Four screws hold the cover of an insulated, class II wall enclosure, and 80,000 are needed a year. Measured outward from the box's rim, each enters an M14 x 2 thread that runs 23 mm deep into the box, and passes a seat in the cover from 22 to 26 mm, threaded M14 x 2 as well; beyond the seat lies a bore that widens from 19.5 to 20 mm and ends at the cover's face, at 51 mm. The screw is tightened to 2.5 N·m with a screwdriver, must stay in the cover once it has left the box, and has to take a sealing wire in line with a 4.5 mm hole in the bore's wall at 37 mm, in places that are hosed down.

A user can touch this screw and there is no earth, so it is insulating: glass-filled polyamide, which does not rust either. Two mould halves form the thread and the wire hole, and a slide forms the cross recess.

The M14 x 2 thread is 21 mm long. Above it the shank narrows to an 11.5 mm neck, which slides through the seat's thread. The screw thread ends 22 mm below the seat, so it leaves the box before it meets the seat again, and the screw stays in the cover.

A 17.5 mm barrel rests on the seat. The 19.4 mm head fills the bore's mouth, level with the cover. A 4.5 mm hole crosses the barrel at the height of the hole in the cover.

A solid shank would cool slowly and sink, so it is cored to 4 mm from the tip. At its thinnest the neck is 11.5 mm outside and 6.9 mm inside, and 2.5 N·m gives 2,500 / 260 mm³ = 9.6 MPa in shear.

CAD program (OpenSCAD, mm):

```openscad
// Cover screw, drawn in place: z runs outward from the back of the box, and the rim that the brief measures from is at z = 128.

$fn = 96;

DEPTH = 179;
RIM_Z = 128;
THREAD_D = 14;
THREAD_L = 21;
SEAT_Z = 154;
HEAD_D = 19.4;
BARREL_D = 17.5;
NECK_D = 11.5;
WIRE_D = 4.5;
WIRE_Z = 165;
CROSS_L = 14;
CROSS_W = 4.2;
CROSS_DEEP = 11;

tip = RIM_Z - THREAD_L;
head = HEAD_D / 2;
barrel = BARREL_D / 2;
thread = THREAD_D / 2;
neck = NECK_D / 2;
eps = 0.01;

// Runs its children, drawn upwards from z = 0, from start towards end.
module grow(start, end) {
    translate([0, 0, start])
        mirror([0, 0, end < start ? 1 : 0])
            translate([0, 0, -eps])
                children();
}

// A rectangular cutter, narrowing by the draft and reaching eps out past start.
module pad(width, length, start, end, draft) {
    h = abs(end - start) + eps;
    w = width + 2 * eps * tan(draft);
    l = length + 2 * eps * tan(draft);
    inset = 2 * h * tan(draft);
    grow(start, end)
        linear_extrude(height = h, scale = [(w - inset) / w, (l - inset) / l])
            square([w, l], center = true);
}

// A round cutter, narrowing by the draft and reaching eps out past start.
module boss(d, start, end, draft, at = [0, 0]) {
    length = abs(end - start);
    translate(at)
        grow(start, end)
            cylinder(h = length + eps,
                     r1 = d / 2 + eps * tan(draft),
                     r2 = d / 2 - length * tan(draft));
}

module cross_recess() {
    boss(15.5, DEPTH, DEPTH - 0.3, draft = 30);
    boss(8.6, DEPTH, DEPTH - CROSS_DEEP, draft = 3);
    boss(7.4, DEPTH - CROSS_DEEP, RIM_Z - THREAD_L + 4, draft = 1);  // cored down into the shank
    for (a = [45, -45])
        rotate([0, 0, a])
            pad(CROSS_L, CROSS_W, DEPTH, DEPTH - CROSS_DEEP, draft = 3);
}

difference() {
    rotate_extrude()
        polygon([
            [0, tip], [thread - 1.2, tip + 0.3], [thread, tip + 1.5], [thread, RIM_Z], [neck, RIM_Z + 1.5],
            [neck, SEAT_Z], [barrel, SEAT_Z], [barrel, DEPTH - 5], [head, DEPTH - 4], [head, DEPTH - 0.5],
            [head - 0.5, DEPTH], [0, DEPTH]
        ]);
    cross_recess();
    for (side = [-1, 1])  // hole for a sealing wire
        rotate([90, 0, 90])
            boss(WIRE_D, side * head, 0, draft = 1, at = [0, WIRE_Z]);
}
```
